Two of these toothed parts drive a small robot's head, one for yaw and one for pitch, which makes 100,000 a year. Each sits on a 5.6 mm journal with two opposite grooves along it, 0.2 mm deep, 0.2 mm wide at the bottom and with flanks 30° from the tangent; it meshes with a 14-tooth pinion of module 0.3 and 20° pressure angle at 9.3 mm centres, and has at least 2.05 mm of room along the axis. It must pass 11.4 mN·m to the journal, slip at about twice that either way when a hand twists the head, and keep the pinion on its teeth over ±52°.

The centres fix the gear: 2 × 9.3 / 0.3 − 14 = 48 teeth. Only ±60° of them are cut. Beyond that, solid ends to ±66° block the pinion, so it can never run off.

The clutch is inside the same moulding. Two beams, 0.7 mm thick and about 9 mm long, pass either side of the journal and hold a wedge each in its grooves. Both are held at both ends, so they lift alike in either direction, by 0.2 mm. I estimate 22 mN·m at slip, 19 to 27 with friction, which must be tested because the beams' ends give a little. The wedges fill the grooves without preload, so at 11.4 mN·m they climb about 0.1 mm and the joint gives by some 4°.

Between the beams, a saddle in front and a pad behind lie within 0.02 and 0.1 mm of the journal. They keep the teeth centred while the beams flex, so the mesh doesn't depend on the springs.

Acetal suits beams, teeth and sliding at once. At 2 mm thick the part clears its 2.05 mm room. The gate is on the rear edge, behind the pad, away from teeth and beams; on a flat face its stub would use up the 0.05 mm to spare.

CAD program (CadQuery, mm):

```python
"""Sector. Two beams, held at both ends, hold a wedge each in the journal's grooves. They lift out alike both ways at 22 mN m, twice the drive's torque (19 to 27 for
friction of 0.12 to 0.3), and then drag with 3 to 7, so that the drive clicks them home against the joint's stop. The solid ends keep the pinion on the teeth."""

import math
import cadquery as cq

FIT = 0.1
LEAD_IN = 0.3
FINE = 0.3
PRESSURE_ANGLE = 20
BACKLASH = 0.09
SECTOR_TEETH = 48
SECTOR_W = 2
SECTOR_CUT, SECTOR_HALF, SECTOR_RIM = 60, 66, 5.9  # half angles of the teeth and of the solid ends; radius under the rim
DETENT_FLANK, DETENT_TIP = 30, 0.2  # the clutch's wedges: degrees from the tangent, width of the tip
JOURNAL_D = 5.6
BEAM_IN, BEAM_T, BEAM_REAR, SECTOR_LIFT = 2.9, 0.7, -4.9, 0.2  # the two spring beams of a sector's clutch


def polar(r, degrees):
    return r * math.cos(math.radians(degrees)), r * math.sin(math.radians(degrees))


def toothed_rim(module, teeth, addendum=1.0):
    """Involute teeth between two solid ends; the middle tooth points along +x."""
    pitch_r = module * teeth / 2
    base_r, tip_r, root_r = pitch_r * math.cos(math.radians(PRESSURE_ANGLE)), pitch_r + addendum * module, pitch_r - 1.25 * module
    involute = lambda r: math.tan(a := math.acos(min(base_r / r, 1))) - a
    half = lambda r: math.degrees((math.pi * module - BACKLASH) / (4 * pitch_r) + involute(pitch_r) - involute(r))
    flank_r = (root_r + 1.4 * tip_r) / 2.4
    end_r, end_middle = pitch_r + 0.85 * module, (SECTOR_CUT + SECTOR_HALF) / 2
    crest_r = tip_r * math.cos(math.radians(half(tip_r)))  # middle of a tooth's flat tip
    step = 360 / teeth

    rim = (
        cq.Workplane("XY")
        .moveTo(*polar(SECTOR_RIM, -SECTOR_HALF))
        .lineTo(*polar(end_r, -SECTOR_HALF))
        .threePointArc(polar(end_r, -end_middle), polar(end_r, -SECTOR_CUT))
        .lineTo(*polar(crest_r, -SECTOR_CUT))
    )
    for k in range(round(2 * SECTOR_CUT / step)):  # from tooth to tooth, through the gap
        a = -SECTOR_CUT + k * step
        b = a + step
        rim = (
            rim.lineTo(*polar(tip_r, a + half(tip_r)))
            .threePointArc(polar(flank_r, a + half(flank_r)), polar(root_r, a + half(root_r)))
            .lineTo(*polar(root_r, b - half(root_r)))
            .threePointArc(polar(flank_r, b - half(flank_r)), polar(tip_r, b - half(tip_r)))
        )
    return (
        rim.lineTo(*polar(crest_r, SECTOR_CUT))
        .lineTo(*polar(end_r, SECTOR_CUT))
        .threePointArc(polar(end_r, end_middle), polar(end_r, SECTOR_HALF))
        .lineTo(*polar(SECTOR_RIM, SECTOR_HALF))
        .threePointArc((SECTOR_RIM, 0), polar(SECTOR_RIM, -SECTOR_HALF))
        .close()
        .extrude(SECTOR_W)
    )


def sector_detents():
    """The two wedges of the clutch, which have the outline of the journal's grooves."""
    tip, base = JOURNAL_D / 2 - SECTOR_LIFT, BEAM_IN + 0.1
    half = DETENT_TIP / 2 + (base - tip) / math.tan(math.radians(DETENT_FLANK))
    return (
        cq.Workplane("XY")
        .polyline([(-DETENT_TIP / 2, tip), (DETENT_TIP / 2, tip), (half, base), (-half, base)])
        .close()
        .extrude(SECTOR_W)
        .mirror("XZ", union=True)
    )


out, room_rear = BEAM_IN + BEAM_T, BEAM_REAR + 0.8

# between the beams, less the saddle in front and the pad behind
room = (
    cq.Workplane("XY")
    .polyline([(room_rear, 1.2), (0, 1.2), (0, 1.8), (SECTOR_RIM, 1.8), (SECTOR_RIM, BEAM_IN), (room_rear, BEAM_IN)])
    .close()
    .extrude(SECTOR_W)
    .intersect(cq.Workplane("XY").circle(SECTOR_RIM).extrude(SECTOR_W))
    .edges("|Z")
    .filter(lambda corner: abs(corner.Center().x) > 3)
    .fillet(LEAD_IN)
    .mirror("XZ", union=True)
    .union(cq.Workplane("XY").circle(JOURNAL_D / 2 + 0.02).extrude(SECTOR_W))
    .union(cq.Workplane("XY").center(-FIT, 0).circle(JOURNAL_D / 2).extrude(SECTOR_W))
)

frame = (
    cq.Workplane("XY")
    .polyline([(BEAM_REAR, -out), (5.2, -out), (SECTOR_RIM + 0.2, 0), (5.2, out), (BEAM_REAR, out)])
    .close()
    .extrude(SECTOR_W)
    .edges("|Z")
    .edges("<X")
    .fillet(0.8)
)

sector = (
    toothed_rim(FINE, SECTOR_TEETH, addendum=0.9)
    .union(frame)
    .cut(room)
    .union(sector_detents())
)

result = sector
```
